The operator of a tilting welding table reads its angle, 0 to 120 degrees, from a scale on the end of the tilt shaft. Please design that scale.

The shaft end is a flat face 40 mm across with an M8 thread in its centre, and turns with the table, clockwise as the tilt grows when one looks at that face. A fixed pointer comes in radially and its tip stops 30 mm from the shaft's centre, about level with the scale. The button-head screw is 14 mm across. Reading to about 5 degrees is enough. The fitter sets zero once the table has been levelled. There is spatter, dust and an occasional wipe with solvent, so printed marks won't last. 120 a year.

Marks that survive solvent have to be cut into the metal, and bare stainless needs no paint that spatter could burn. The dial is a 2 mm disc of 304, engraved and cut out on the same laser.

At 56 mm across it leaves 2 mm to the pointer's tip. It carries 36 ticks, one every 10 degrees. At their outer ends these lie 4.7 mm apart, so half a division, 5 degrees, can be judged by eye. Every third tick is 8 mm long and the others 4, so the operator counts in thirties. Ticks alone would look the same at 0, 30, 60, 90 and 120 degrees, and wouldn't tell the operator which of them it is, so five long ticks in a row carry those numbers at their inner ends. They run anticlockwise round the dial, against the way the shaft turns as the tilt grows. The numbers are 3 mm high, in straight strokes engraved like the ticks, and stand 1 mm inside them with their feet outward; between those ticks and the screw's head there is 12 mm of room. Ticks are 0.3 mm wide and deep and stop 1 mm short of the edge.

A single 9 mm hole takes the M8 screw. With nothing else to locate it, the disc can be turned to zero before the screw is tightened.

CAD program (build123d, mm):

```python
"""Dial."""

from build123d import *

CLEAR = {4: 4.5, 6: 6.6, 8: 9, 10: 11, 12: 13.5, 16: 17.5, 20: 22}
DIAL_D, DIAL_T, DIAL_TICKS, DIAL_SCREW = 56, 2, 36, 8
TICK_W, TICK_DEPTH, TICK_SHORT, TICK_LONG, TICK_EDGE = 0.3, 0.3, 4, 8, 1
NUMBERS, NUMBER_R, DIGIT_W, DIGIT_H, DIGIT_PITCH = (0, 30, 60, 90, 120), 16.5, 1.8, 3, 2.4
BARS = ((0, 2), (1, 1), (1, -1), (0, -2), (-1, -1), (-1, 1), (0, 0))  # the middles of a digit's strokes, in half widths and quarter heights
DIGITS = {"0": (0, 1, 2, 3, 4, 5), "1": (1, 2), "2": (0, 1, 3, 4, 6), "3": (0, 1, 2, 3, 6), "6": (0, 2, 3, 4, 5, 6), "9": (0, 1, 2, 3, 5, 6)}
LOW = (Align.CENTER, Align.CENTER, Align.MIN)
TICKS = [(360 * k / DIAL_TICKS, TICK_SHORT if k % 3 else TICK_LONG) for k in range(DIAL_TICKS)]

with BuildPart() as dial:
    Cylinder(DIAL_D / 2, DIAL_T, align=LOW)
    Hole(CLEAR[DIAL_SCREW] / 2)
    with BuildSketch(Plane.XY.offset(DIAL_T)):
        for angle, length in TICKS:
            with PolarLocations(DIAL_D / 2 - TICK_EDGE - length / 2, 1, angle):
                Rectangle(length, TICK_W)
        for tilt in NUMBERS:  # anticlockwise from -y, with their feet toward the ticks
            for k, digit in enumerate(str(tilt)):
                middle = (k - (len(str(tilt)) - 1) / 2) * DIGIT_PITCH
                for x, y in [BARS[bar] for bar in DIGITS[digit]]:
                    with Locations(Rot(0, 0, tilt) * Pos(middle + x * (DIGIT_W - TICK_W) / 2, y * (DIGIT_H - TICK_W) / 4 - NUMBER_R, 0)):
                        Rectangle(TICK_W if x else DIGIT_W, (DIGIT_H + TICK_W) / 2 if x else TICK_W)
    extrude(amount=-TICK_DEPTH, mode=Mode.SUBTRACT)

result = dial.part
```
